A toy digger's boom turns between two upright cheeks. Two identical bars, one near each end, must hold the cheeks parallel at the top.

- Cheeks: 3 mm thick, inner faces 25.6 mm apart, top edge 22 mm above the deck.
- Each cheek has a notch for the bar, open at the top, 3.05 mm wide and 5 mm deep.
- The boom's foot sweeps a 10 mm radius about a point 14 mm ahead of the rear bar's mid-plane, 25 mm above the deck.
- The space above is free to 30 mm over the deck.

There is no steady load, but children knock the arm sideways, and the spacing must not change or the boom will bind. The bars go on last, from above. Make 3,000 a year.

Since the cheeks are notched from above and the bar arrives from above, a half lap is the natural joint. The bar has two notches of its own, open at the bottom, 3.05 mm wide and 5 mm deep, centred 28.6 mm apart. Each notch grips a cheek on both faces, so the bar stops the cheeks from spreading and from closing.

It is 42 mm long, which leaves 5 mm of board outside each cheek so that the ends don't split off. It is 13 mm deep, with 8 mm left above the notches to resist a sideways knock. Seated, it stands 3 mm proud of the cheeks.

Laser-cut 3 mm MDF fits the cheeks' notches, and PVA fixes the laps. At that thickness the rear bar clears the boom's foot by over 2 mm. But 3 mm board can be 0.2 mm thicker or thinner, which is more than the 0.05 mm of play, so the width of the notches in bars and cheeks is set with a test comb for each batch.

The model, in FreeCAD:

```python
"""Cheek bar. Origin at the middle of its top edge; x runs across the cheeks, y up.

CHEEK_TOP and BAR_TOP are heights above the table; the deck's top is at 35.
"""

import FreeCAD as App
import Part
from FreeCAD import Vector

T = 3
SLOT_PLAY = 0.05
SIDE_PLAY = 0.5  # between nested plates, a side
STICK_GAP = 11
BOOM_GAP = STICK_GAP + 2 * (T + SIDE_PLAY)
CORK_T = 0.8  # a friction washer on one side of the boom's foot; as much is left free on the other side, for thicker board
CHEEK_GAP = BOOM_GAP + 2 * (T + CORK_T)
CHEEK_TOP = 57
BAR_W = 42
BAR_H = 13
BAR_TOP = 60
BAR_LAP = 5

bar = Part.makeBox(BAR_W, BAR_H, T, Vector(-BAR_W / 2, -BAR_H, -T / 2))

slot_w = T + SLOT_PLAY
slot_top = CHEEK_TOP - BAR_LAP - BAR_TOP
for side in (-1, 1):
    x = side * (CHEEK_GAP + T) / 2
    slot = Part.makeBox(slot_w, BAR_H, 2 * T, Vector(x - slot_w / 2, slot_top - BAR_H, -T))
    bar = bar.cut(slot)

result = bar
Part.show(result)
```
